Along each long side of an oil tank's open top we need a flange for a 4 mm steel cover to seal on, 400 a year. The 3 mm wall is 900 mm long; from its outer face and its middle, eleven M8 bolts stand 13 mm out and 92.6 mm apart, the last two at 463 mm, with 18 mm flange nuts below, while the cover ends 25 mm out and 475 mm from the middle, and the end walls' flanges, also 25 mm wide, stop level with this wall's outer face. A 5 mm nitrile gasket, squeezed to 4 mm by steel stops round every second bolt, has to hold oil at up to 85 °C, and two lifting hooks 8 mm thick, 398 mm either side of the middle, bear on the underside and carry up to 1,900 N each.

A flat, stiff strip with a row of holes is all that the seal needs, so this is 25 × 5 mm flat bar in S235, sawn to 950 mm, drilled and welded to the wall. A flange folded out of the 3 mm wall would have only (3/5)³ = 0.22 of its bending stiffness between bolts. At 5 mm the bar is also (5/4)³ = 1.95 times as stiff as the cover.

It runs 25 mm past the wall at each end. The end flanges butt against its inner edge, and each corner bolt gets a hole in solid bar, not in a seam.

The eleven holes are 9 mm, for M8. At 13 mm from the wall, an 18 mm nut leaves 4 mm for the weld under the flange and 3 mm to the outer edge. The hooks fall between bolts: the nearest nut is about 15 mm from a hook's side. Paint follows after welding.

CAD program (build123d, mm):

```python
"""Side rim."""

from build123d import *

CLEAR = {3: 3.4, 4: 4.5, 5: 5.5, 6: 6.6, 8: 9, 10: 11, 24: 24.5}
TANK_L = 900
RIM_W, RIM_T = 25, 5
RIM_BOLT_OUT = 13
RIM_BOLTS_SIDE = 11
RIM_BOLT_Y = TANK_L / 2 + RIM_BOLT_OUT
SIDE_BOLT_Y = [RIM_BOLT_Y * (2 * k / (RIM_BOLTS_SIDE - 1) - 1) for k in range(RIM_BOLTS_SIDE)]
CUT = Mode.SUBTRACT


def oblong(width, height, radius=0, at=((0, 0),)):
    with BuildSketch() as sketch:
        with Locations(*at):
            if radius:
                RectangleRounded(width, height, radius)
            else:
                Rectangle(width, height)
    return sketch.sketch


def span(u0, u1, v0, v1, radius=0):
    return oblong(abs(u1 - u0), abs(v1 - v0), radius, [((u0 + u1) / 2, (v0 + v1) / 2)])


def discs(diameter, at=((0, 0),)):
    with BuildSketch() as sketch:
        with Locations(*at):
            Circle(diameter / 2)
    return sketch.sketch


def pad(sketch, start, end, axis="Z", mode=Mode.ADD):
    """Extrudes the sketch along an axis, in the part that is being built."""
    low, high = sorted((start, end))
    plane = {"X": Plane.YZ.offset(low), "Y": Plane.XZ.offset(-high), "Z": Plane.XY.offset(low)}[axis]
    extrude(plane * sketch, high - low, dir=plane.z_dir, mode=mode)


def pocket(sketch, start, end, axis="Z"):
    pad(sketch, start, end, axis, CUT)


with BuildPart() as bar:
    pad(span(0, RIM_W, -RIM_T, 0), -TANK_L / 2 - RIM_W, TANK_L / 2 + RIM_W, "Y")
    pocket(discs(CLEAR[8], [(RIM_BOLT_OUT, y) for y in SIDE_BOLT_Y]), -RIM_T, 0)

result = bar.part
```
